Two filters in a biosafety cabinet are each sealed by a sheet-metal pan pressed against them. This part passes the force of two screws into one short end of a pan.

- Pan: an upright wall at least 55 mm high, with a 20 mm wide lip turned outward. The part bears on the lip.
- Screws: two M6 with 10 mm heads, 280 mm apart and 29 mm out from the pan wall. Tubular spacers, 12 mm outside, set the final height.
- Load: gasket foam pushes back at an estimated 35 kPa, still to be tested. Over 53,000 mm², shared by two bars, that is 930 N each.
- Hanging: the upper pan and filter, about 10 kg, must hang on screws already started, so that one person can fit them from the front.
- Room: 30 mm beyond the lip.
- One design must suit both ends of both pans.
- 4,000 a year.

Between the screws each bar bends under 930 x 0.28 / 8 = 33 N m. A flat 40 x 3 mm strip has a section modulus of only 60 mm³, giving about 540 MPa, and would yield. Folding up a 32 mm leg raises the modulus to about 800 mm³ and cuts the stress to about 41 MPa. The leg also lies against the pan wall, where it is welded.

The foot is 40 mm wide: 20 mm covers the lip and the rest reaches past the screws. The bar is 340 mm long, 30 mm beyond each screw.

Each screw has a 6.6 mm slot with an 11 mm round hole 14 mm to either side. The 10 mm head passes through the round hole; the bar then slides 14 mm and hangs. Turning a bar round for the opposite end reverses its slots, so they need a round hole at both ends.

It is powder-coated DC01, laser cut with one fold.

The model, in OpenSCAD:

```openscad
// Press bar.

$fn = 96;

PLATE = 3;
CLEAR_6 = 6.6;  // clearance holes
CLEAR_10 = 11;
FILTER_RIM = 20;
BAR_L = 340;
BAR_FOOT = 40;
BAR_LEG = 32;
BAR_OUT = 9;
BAR_PITCH = 280;
KEYHOLE = 14;
eps = 0.01;

BAR_HOLES = [for (side = [-1, 1]) [FILTER_RIM + BAR_OUT, side * BAR_PITCH / 2]];


// Rectangle up to [x, y], its lower left corner rounded by r about [centre, centre].
module rounded_corner(centre, r, x, y) {
    hull() {
        translate([centre, centre]) circle(r);
        polygon([[centre - r, y], [x, centre - r], [x, y]]);
    }
}


// Section of a folded strip, with an inner bend radius of t.
module section(t, foot, leg) {
    difference() {
        rounded_corner(2 * t, 2 * t, foot, leg);
        rounded_corner(2 * t, t, foot + eps, leg + eps);
    }
}


// A folded angle along y: its foot lies on z = 0 toward +x, its leg stands on x = 0.
module angle_bar(t, foot, leg, length) {
    rotate([90, 0, 0])
        linear_extrude(length, center = true)
            section(t, foot, leg);
}


// A slot with a round opening at each end.
module keyhole() {
    square([CLEAR_6, 2 * KEYHOLE], center = true);
    for (y = [-KEYHOLE, KEYHOLE])
        translate([0, y]) circle(d = CLEAR_10);
}


difference() {
    angle_bar(PLATE, BAR_FOOT, BAR_LEG, BAR_L);
    translate([0, 0, -eps])
        linear_extrude(PLATE + 2 * eps)
            for (spot = BAR_HOLES)
                translate(spot) keyhole();
}
```
